Design the shaft of a directly driving servo motor. All positions are from the flange face, rearward positive.

- Output end: 38 k6, 80 mm long, in front of the face, no keyway, M12 centre thread.
- Shaft seal 45 mm, 8 mm wide, from 1.5 mm; 14 m/s at the lip.
- Front bearing 45 x 25 mm from 15 mm, locating, held by a circlip.
- Rotor core with its end rings: 48 mm bore, from 79 to 350 mm.
- Brake hub: 42 mm bore, 30 mm long from 370 mm, with a 12 x 8 x 28 key and a circlip.
- Rear bearing 35 x 17 mm from 455 mm, with a circlip.
- Encoder: 1:10 taper, 9.25 mm at its mouth, M5 screw, in the rear end at 481 mm.

Loads are 3,000 N sideways at the middle of the output end and 230 N m of torque, at up to 6,000 rpm. We build 2,000 a year.

A 54 mm collar between front bearing and rotor sets the order of everything else. The front bearing goes on from the front against it. Core, hub and rear bearing go on from the rear over seats that step down from 48.06 to 41.98 and 35.01 mm, so no part is dragged over a seat tighter than its own.

The highest nominal stress is at the shoulder of the 38 mm end: 120 N m of bending gives 22 MPa and 230 N m gives 21 MPa of torsion, 43 MPa together. C45 carries that easily, and it can be hardened where the seal runs. The track is 44.95 mm, just under the 45.01 mm journal, so the bearing passes without scratching it. A tapered lead at its front lets the seal's lip slide on.

The core is pressed on by 0.06 mm without a key. The shaft is turned between chuck and centre, the keyway milled, the track induction hardened, and the journals ground, with the output end at 38.01 mm in the middle of k6.

The model, in build123d:

```python
"""Shaft."""

from math import dist, radians, tan
from build123d import *

PITCH = {2.5: 0.45, 3: 0.5, 4: 0.7, 5: 0.8, 6: 1, 8: 1.25, 12: 1.75}  # ISO 261 coarse threads
TAP_DRILL = {2.5: 2.05, 3: 2.5, 4: 3.3, 5: 4.2, 6: 5, 8: 6.8, 12: 10.2}
POINT = 140  # carbide drills
PRESS = 0.06
STACK_Z = 85
STACK_L = 259
STACK_END = STACK_Z + STACK_L
CORE_BORE = 48
BALANCE_T = 6
FRONT_BEARING, FRONT_BEARING_Z = (45, 100, 25), 15  # 6309: bore, outside, width
REAR_BEARING, REAR_BEARING_Z = (35, 72, 17), 455  # 6207
FRONT_BEARING_END, REAR_BEARING_END = FRONT_BEARING_Z + FRONT_BEARING[2], REAR_BEARING_Z + REAR_BEARING[2]
SEAL = (45, 72, 8)
CLIP_45, CLIP_42, CLIP_35 = (42.5, 1.75, 4.7), (39.5, 1.75, 4.5), (33, 1.5, 3.9)  # DIN 471: groove, thickness, width
HUB_Z = 370
HUB_L = 30
HUB_BORE = 42
KEY = (12, 8, 28)
KEY_DEPTH = 5
KEY_Z, KEYWAY_W = HUB_Z + HUB_L / 2, KEY[0] - 0.04  # P9 in the shaft
TAPER_D, TAPER_L, SHAFT_REAR = 9.25, 12, 481  # encoder taper 1:10
ENCODER_THREAD = 26


def broken(points):
    """The outline with each third number laid out as a chamfer."""
    out = []
    for k, (r, z, *size) in enumerate(points):
        for near in (points[k - 1], points[(k + 1) % len(points)]) if size else ():
            share = size[0] / dist((r, z), near[:2])
            out.append((r + (near[0] - r) * share, z + (near[1] - z) * share))
        if not size:
            out.append((r, z))
    return out


def rounded(points, plane=Plane.XY):
    """A sketch of the outline with each third number as a radius."""
    with BuildSketch() as shape:
        Polygon(*[p[:2] for p in points], align=None)
        for x, y, radius in (p for p in points if len(p) > 2):
            fillet(shape.vertices().sort_by_distance((x, y, 0))[0], radius)
    return plane * shape.sketch


def section(points):
    """The half section of a turned shape."""
    return rounded(broken(points), Plane.XZ)


def drill_depth(d, thread):
    """The full-diameter depth of the core hole under a blind thread."""
    return round(thread + 2.5 * PITCH[d], 1)


def blind(d, depth):
    with BuildPart() as hole:
        revolve(section([(0, 0), (d / 2, 0), (d / 2, -depth), (0, -depth - d / 2 / tan(radians(POINT / 2)))]), Axis.Z)
    return hole.part


def tapped(d, thread):
    """A blind tapped hole that runs down from z = 0."""
    with BuildPart() as hole:
        add(blind(TAP_DRILL[d], drill_depth(d, thread)))
        Cylinder(d / 2, thread, align=(Align.CENTER, Align.CENTER, Align.MAX))
    return hole.part


def ring(outside, inside, length, edge=None):
    size = [edge] if edge else []
    return [(inside / 2, 0, *size), (outside / 2, 0, *size), (outside / 2, length, *size), (inside / 2, length, *size)]


def revolved(points):
    with BuildPart() as piece:
        revolve(section(points), Axis.Z)
    return piece.part


def facing(z):
    """The plane at z, looking forward, out of the output end; x and y stay the piece's."""
    return lambda x, y: Pos(x, y, z) * Rot(180, 0, 0)


SHAFT_D, SHAFT_L = 38, 80  # k6, without a keyway
CENTRE_THREAD, CENTRE_MOUTH = 28, 18  # DIN 332 DS M12
COLLAR_D, HUB_SHOULDER_D, SEAT_Z = 54, 46, STACK_Z - BALANCE_T
JOURNAL = 0.01  # the middle of k6 over the nominal size
END_R = (SHAFT_D + JOURNAL) / 2
TRACK_R, TRACK_END = (SEAL[0] - 0.05) / 2, FRONT_BEARING_Z - 1  # h9, so that the bearing passes without a scratch
SEAL_LEAD = (1, 2.2)  # 25 degrees, from under the free lip; it leaves a shoulder 2.5 wide
SHAFT_FRONT = [(END_R, -SHAFT_L, 1), (END_R, 0), (TRACK_R - SEAL_LEAD[0], 0), (TRACK_R, SEAL_LEAD[1]), (TRACK_R, TRACK_END),
               ((FRONT_BEARING[0] + JOURNAL) / 2, TRACK_END), ((FRONT_BEARING[0] + JOURNAL) / 2, FRONT_BEARING_END), (COLLAR_D / 2, FRONT_BEARING_END, 0.5)]
SHAFT_BACK = [(COLLAR_D / 2, SEAT_Z, 0.5), ((CORE_BORE + PRESS) / 2, SEAT_Z), ((CORE_BORE + PRESS) / 2, STACK_END + BALANCE_T + 1),
              (HUB_SHOULDER_D / 2, STACK_END + BALANCE_T + 5), (HUB_SHOULDER_D / 2, HUB_Z, 0.3), ((HUB_BORE - 0.02) / 2, HUB_Z), ((HUB_BORE - 0.02) / 2, REAR_BEARING_Z, 0.5),
              ((REAR_BEARING[0] + JOURNAL) / 2, REAR_BEARING_Z), ((REAR_BEARING[0] + JOURNAL) / 2, SHAFT_REAR, 1)]
SHAFT_GROOVES = [(CLIP_45[0], FRONT_BEARING_Z - 1.85, 1.85), (CLIP_42[0], HUB_Z + HUB_L, 1.85), (CLIP_35[0], REAR_BEARING_END, 1.6)]  # diameter, z, width
TAPER = [(TAPER_D / 2 + 0.8, SHAFT_REAR), (TAPER_D / 2 - 0.05, SHAFT_REAR - 1), ((TAPER_D - TAPER_L / 10) / 2, SHAFT_REAR - TAPER_L)]

with BuildPart() as shaft:
    revolve(section([(0, -SHAFT_L), *SHAFT_FRONT, *SHAFT_BACK, *TAPER, (0, SHAFT_REAR - TAPER_L)]), Axis.Z)
    for d, z, width in SHAFT_GROOVES:
        with Locations((0, 0, z)):
            add(revolved(ring(COLLAR_D, d, width)), mode=Mode.SUBTRACT)
    with Locations(facing(-SHAFT_L)(0, 0)):
        add(tapped(12, CENTRE_THREAD), mode=Mode.SUBTRACT)
    revolve(section([(0, -SHAFT_L), (CENTRE_MOUTH / 2, -SHAFT_L), (0, CENTRE_MOUTH / 2 / tan(radians(30)) - SHAFT_L)]), Axis.Z, mode=Mode.SUBTRACT)
    with Locations((0, 0, SHAFT_REAR)):
        add(tapped(5, ENCODER_THREAD), mode=Mode.SUBTRACT)
    with BuildSketch(Plane.YZ.offset(HUB_BORE / 2 - KEY_DEPTH)):
        with Locations((0, KEY_Z)):
            SlotOverall(KEY[2], KEYWAY_W, rotation=90)
    extrude(amount=KEY[1], mode=Mode.SUBTRACT)

result = shaft.part
```
